Hang a safety laser scanner at the front edge of a horizontal steel plate, low in the nose of a driverless truck. 150 a year.

Measure from the foot of the scanner's flat back. The plate's top face is 170 above it, and the plate's edge is 10 behind it. Two M6 threads in the plate are 30 behind, at 35 to either side. The scanner is 102 wide and weighs 1.2 kg. It has four M5 threads in its back, at 36 to either side and 75 and 125 up. Its window takes up the lowest 58 mm and looks round 270 degrees, so keep out of that height.

The scan plane has to stay level, even after a 100 N push by hand at the scanner's foot. Screws should be reachable from above and behind.

A single fold does it: a flange that lies on the plate and a leg that hangs down in front of the plate's edge. It is 4 mm S235, 100 wide, laser-cut, folded and powder coated.

The flange is 45 deep, with two 6.6 mm holes for screws from above. Lying on top of the plate, it rests the scanner's weight on the plate's edge, and the screws only keep it from tipping forward. The leg passes the plate's edge with 6 mm to spare and ends 58 above the scanner's foot, level with the top of the window, so it hides nothing. Four 5.5 mm holes take the scanner's screws from behind, and their clearance lets the scan plane be levelled from side to side.

A push of 100 N at the foot acts 170 mm below the fold: 17 N m / 267 mm3 = 64 MPa. The leg springs back from that.

CAD program (OpenSCAD, mm):

```openscad
// Scanner bracket. Hangs from the drive plate; its origin is at the foot of the scanner's back.

$fn = 96;
eps = 0.01;

// ISO 273, medium
CLEAR_5 = 5.5;
CLEAR_6 = 6.6;
BRACKET = 4;
DRIVE_PLATE_TOP = 290;
SCANNER_Z = 120;
SCANNER_SCREWS = [for (x = [-36, 36], z = [75, 125]) [x, z]];
SCANNER_FOOT_SCREWS = [for (x = [-35, 35]) [x, 30]];

top = DRIVE_PLATE_TOP - SCANNER_Z + BRACKET;
width = 100;
depth = 45;
bottom = 58;

function arc(centre, r, start, end, steps = 24) =
    [for (i = [0:steps])
        let (a = start + (end - start) * i / steps)
        centre + r * [cos(a), sin(a)]];

// The section of a sheet folded at its top back corner; bend is the inside radius.
module folded(sheet, bend) {
    centre = [bend + sheet, top - bend - sheet];
    polygon(concat(
        [[depth, top]],
        arc(centre, bend + sheet, 90, 180),
        [[0, bottom], [sheet, bottom]],
        arc(centre, bend, 180, 90),
        [[depth, top - sheet]]
    ));
}

module bore(d, start, end, at = [0, 0]) {
    translate([at[0], at[1], start - eps])
        cylinder(d = d, h = end - start + 2 * eps);
}

difference() {
    rotate([90, 0, 90])
        linear_extrude(width, center = true)
            folded(BRACKET, BRACKET);

    for (place = SCANNER_SCREWS)
        rotate([90, 0, 0])
            bore(CLEAR_5, -BRACKET, 0, place);

    for (place = SCANNER_FOOT_SCREWS)
        bore(CLEAR_6, top - BRACKET, top, place);
}
```
